A tow tractor needs a replaceable strip round the foot of its bumper to take knocks. It bears on the edge of a 15 mm steel shelf, 80 to 95 mm above the floor. Measured from the truck's middle and the shelf's front edge, that edge is straight to ±265 mm, slants back at 55°, and runs along ±400 mm from 194 mm back. It has M6 threads at mid-thickness, at 0 and ±246 mm in front and at ±381, 167 mm on the slants. The frame's sides, also at ±400 mm, begin 254 mm back, and their front corners need cover. A scanner looks out over the strip, so nothing may stand higher than 143 mm; sills need 60 mm below it. Racking 100 mm wide may push anywhere on it with 3.2 kN. The need is 150 a year, plus spares.

Knocks and easy replacement call for one bent strip held by screws from outside. I cut it by laser from 6 mm S235 and make four bends with an 8 mm inside radius. Five gussets from the same sheet are then welded to its back. The five holes are drilled last, 7.5 mm below the gussets' feet, so that they meet the shelf's threads.

The strip stands from 70 to 143 mm above the floor, the full height the scanner allows. A push on its upper edge bends it over the shelf with a 48 mm arm. Spread over about 200 mm, that is 3,200 × 48 / (200 × 6² / 6) = 128 MPa, which would stay below yield if the shelf gripped it all along; but only the screws grip it.

One row of screws alone would let the front tilt. The slanted parts have screws 167 mm further back, but the strip twists too easily for them to relieve the front ones. The screws sit only 7.5 mm below the shelf's top edge, so without gussets a push above one of them would pull it with up to 3,200 × 48 / 7.5 = 20,500 N, and an M6 screw of class 8.8 yields at about 13,000 N. So a 6 mm gusset, 45 mm high and 60 mm deep, stands on the shelf above each of the five screws. Its end presses on the shelf with 3,200 × 48 / 60 = 2,560 N, and the screw takes as much across, which it can bear. The gussets end 140 mm above the floor, out of the scanner's view. Their 3 mm fillet welds, one on each side, stop 5 mm above the shelf, and the strip is pressed down on the shelf while its screws are tightened, so that all five gussets bear.

A push between two gussets reaches them by twisting the strip. The nearer one takes up to four fifths of the moment, 0.8 × 3,200 × 48 = 123,000 N mm. The strip's surface begins to yield at 136 × 73 × 6² / 3 = 119,000 N mm, but its whole section gives way only at half as much again. A full push close beside a gusset may thus leave a slight twist.

The ends run 361 mm back, 107 mm past the frame's front corners, with 1 mm between strip and frame. Powder coat protects it.

CAD program (build123d, mm):

```python
"""Lower band: the strip with its gussets. x is measured from the truck's middle, z from the floor, and y back from the strip's own front face, 6 mm ahead of the shelf's front edge."""

import math
from build123d import *

PLATE = 15
SHEET = 6
CLEAR = {3: 3.4, 4: 4.5, 5: 5.5, 6: 6.6, 8: 9, 10: 11, 12: 13.5, 16: 17.5}
BEND_R = 8  # inside radius in 6 mm sheet
HALF_W = 400
BAND_FOOT = 70
SLOT_Z = 143
BUMPER_LINE = [(268, 0), (HALF_W + 1 + SHEET, 200), (HALF_W + 1 + SHEET, 367)]
FACET = math.atan2(BUMPER_LINE[1][1], BUMPER_LINE[1][0] - BUMPER_LINE[0][0])
LOW_SHELF_Z = 80
GUSSET_DEPTH, GUSSET_H = 60, 45  # they keep a push on the upper edge from pulling the screws out
BAND_PITCH, FACET_SCREW = 246, 206
BAND_SCREWS = [((x, 0), (0, -1)) for x in (-BAND_PITCH, 0, BAND_PITCH)] + [
    ((s * (BUMPER_LINE[0][0] + FACET_SCREW * math.cos(FACET)), FACET_SCREW * math.sin(FACET)), (s * math.sin(FACET), -math.cos(FACET))) for s in (1, -1)]
LOW = (Align.CENTER, Align.CENTER, Align.MIN)


def aim(point, way):
    """A place whose z points along way."""
    return Plane(Vector(point), z_dir=Vector(way)).location


def bore(point, way, d, depth):
    with Locations(aim(point, way)):
        Cylinder(d / 2, depth, align=LOW, mode=Mode.SUBTRACT)


def folded(points, t, r, plane=Plane.XY):
    """The section of a bent sheet: one face runs through the points, the metal lies to their left."""
    line = [Vector(p) for p in points]
    ways = [(b - a).normalized() for a, b in zip(line, line[1:])]
    left = [Vector(-w.Y, w.X) for w in ways]
    other = [line[0] + left[0] * t, *[p + (a + b) * (t / (1 + a.dot(b))) for p, a, b in zip(line[1:], left, left[1:])], line[-1] + left[-1] * t]
    with BuildSketch(plane) as sketch:
        Polygon(*[(p.X, p.Y) for p in line + other[::-1]], align=None)
        for k, (a, b) in enumerate(zip(ways, ways[1:]), 1):
            for corner, radius in zip((line[k], other[k]), (r + t, r) if a.cross(b).Z > 0 else (r, r + t)):
                fillet(sketch.vertices().sort_by_distance(corner)[0], radius)
    return sketch.sketch


def band(z0, z1):
    """A band of the bumper between two heights, in the part in hand."""
    line = [(-x, y) for x, y in BUMPER_LINE[::-1]] + BUMPER_LINE
    extrude(folded(line, SHEET, BEND_R, Plane.XY.offset(z0)), amount=z1 - z0)


def band_holes(z):
    for (x, y), (u, v) in BAND_SCREWS:
        bore((x, y, z), (-u, -v, 0), CLEAR[6], SHEET)


def band_gussets(z):
    """A gusset on the strip's back above each screw, its foot on the shelf at z."""
    for (x, y), (u, v) in BAND_SCREWS:
        with BuildSketch(Plane((x - u * SHEET, y - v * SHEET, z), x_dir=(-u, -v, 0), z_dir=(-v, u, 0))) as sketch:
            Polygon((0, 0), (GUSSET_DEPTH, 0), (GUSSET_DEPTH, 10), (10, GUSSET_H), (0, GUSSET_H), align=None)
        extrude(sketch.sketch, amount=SHEET / 2, both=True)


with BuildPart() as sheet:
    band(BAND_FOOT, SLOT_Z)
    band_gussets(LOW_SHELF_Z + PLATE)
    band_holes(LOW_SHELF_Z + PLATE / 2)

result = sheet.part
```
